Two M3 screws at each end of a drone's belly bay hold the camera module, and the fuselage there is soft foam. I need the part that gives those screws a thread and a firm face.

Zero is the end wall of the bay, positive into the fuselage; heights are above the belly. The screws come from below at 10.3, 25 each side of the centreline. They pass a 3 mm plate on the module, which must pull up flat against your part at height 5. The plate's holes are 4.3 across. Your part may fill 0 to 25 lengthwise, 80 across and up to height 9; above the screws there is room 11 across, up to height 20.

Each end carries about 7.5 N at 3 g, but the screws are tightened by hand many times over the aircraft's life. Both ends use the same part: 800 pieces a year.

The tightening of the screws matters more than the 7.5 N of weight. Foam would creep under it, so the screw must squeeze only hard parts: module plate, this seat and a steel nut.

The seat is 3 mm birch plywood, 20 x 70, cut by laser and glued up into the foam. Less its round corners and the room above the nuts, about 1,170 mm² of it is glued, which spreads the load to about 0.006 MPa. It starts 0.3 from the bay's end, so the module slides past without catching it.

Two 4 mm holes take pronged M3 tee nuts, pressed in from above. The flange then bears on the top face, and each turn of the screw pulls it tighter into the wood. The barrel is 4.2 long and comes out 1.2 below, into the 4.3 holes of the module's plate. A thread cut in plywood would wear out with repeated use. The corners have a radius of 7.

The model, in CadQuery:

```python
"""Module seat. Its underside, at height 5 above the belly, is on z = 0 here."""

import cadquery as cq

SEAM = 0.3  # gap round what comes off
PLY = 3
T_NUT_D = 4
TAB_SIZE = (33, 70)
TAB_SCREW_Y = 25
SEAT_WIDE = 20

seat = (
    cq.Workplane("XY", origin=(SEAM + SEAT_WIDE / 2, 0, 0))
    .rect(SEAT_WIDE, TAB_SIZE[1])
    .extrude(PLY)
    .edges("|Z")
    .fillet(7)
    .faces(">Z")
    .workplane(origin=(SEAM + SEAT_WIDE / 2, 0, PLY))
    .pushPoints([(0, y) for y in (TAB_SCREW_Y, -TAB_SCREW_Y)])
    .hole(T_NUT_D)
)

result = seat
```
